- Holds the pivot of a belt-tensioning arm above a mower's deck.
- Datum: the top of the deck, a 3 mm steel sheet with a 12.5 mm hole. An M12 bolt passes up through it, with a 36 mm washer beneath.
- On top stands the arm's pivot sleeve, 19.85 mm across, whose lower end must be 28.8 mm above the deck. The arm's bush, 25 mm across, turns 0.2 mm above that level.
- Forces, when the belt throws the arm back: the belt pushes with 364 N at 67 mm above the deck; the spring pulls the other way with 250 N at 38 mm.
- Engine vibration, dust, grass juice.
- 300 a year.

The two forces tilt the post with 364 x 0.067 - 250 x 0.038 = 14.9 N m. That is little for the post, but its foot stands on thin sheet that the engine shakes. So the foot is wide: 40 mm, a little more than the washer below, so that the sheet is clamped between two broad faces.

The same 40 mm goes up to the top. A step would save a little weight but no bar, and cost another cut. It also gives the sleeve a full seat, and the bush a flat face to run over.

The length is 28.8 mm, and the bore 12.5 mm for the M12 bolt. All edges have 0.5 mm chamfers, so no burr holds the post off the sheet.

It is turned from free-cutting bar and parted off, with both ends square to the bore so that the arm swings level with its belt. It is zinc-plated.

The model, in OpenSCAD:

```openscad
// Long jockey post.

$fn = 96;

CRANK_T = 10;
BUSH_L = 18;
PLAY = 0.2;
BUSH_FLANGE = (BUSH_L - CRANK_T) / 2;
DECK_Z = 103;
HOUSING_TOP = 135;
PULLEY_L = 50;
GROOVE_Z = 15;
BELT_Z = [HOUSING_TOP + PULLEY_L - GROOVE_Z, HOUSING_TOP + GROOVE_Z];
JOCKEY_STEM = 24;
JOCKEY_POST_D = 40;
JOCKEY_Z = [for (z = BELT_Z) z - JOCKEY_STEM - CRANK_T]; // the arms' undersides

outer = JOCKEY_POST_D;
bore = 12.5;
length = JOCKEY_Z[0] - BUSH_FLANGE - PLAY - DECK_Z;
chamfer = 0.5;

// A tube about z, chamfered at both ends, inside and out.
module tube(outer, bore, length, chamfer) {
    ro = outer / 2;
    ri = bore / 2;
    rotate_extrude()
        polygon([
            [ri + chamfer, 0],
            [ro - chamfer, 0],
            [ro, chamfer],
            [ro, length - chamfer],
            [ro - chamfer, length],
            [ri + chamfer, length],
            [ri, length - chamfer],
            [ri, chamfer]
        ]);
}

tube(outer, bore, length, chamfer);
```
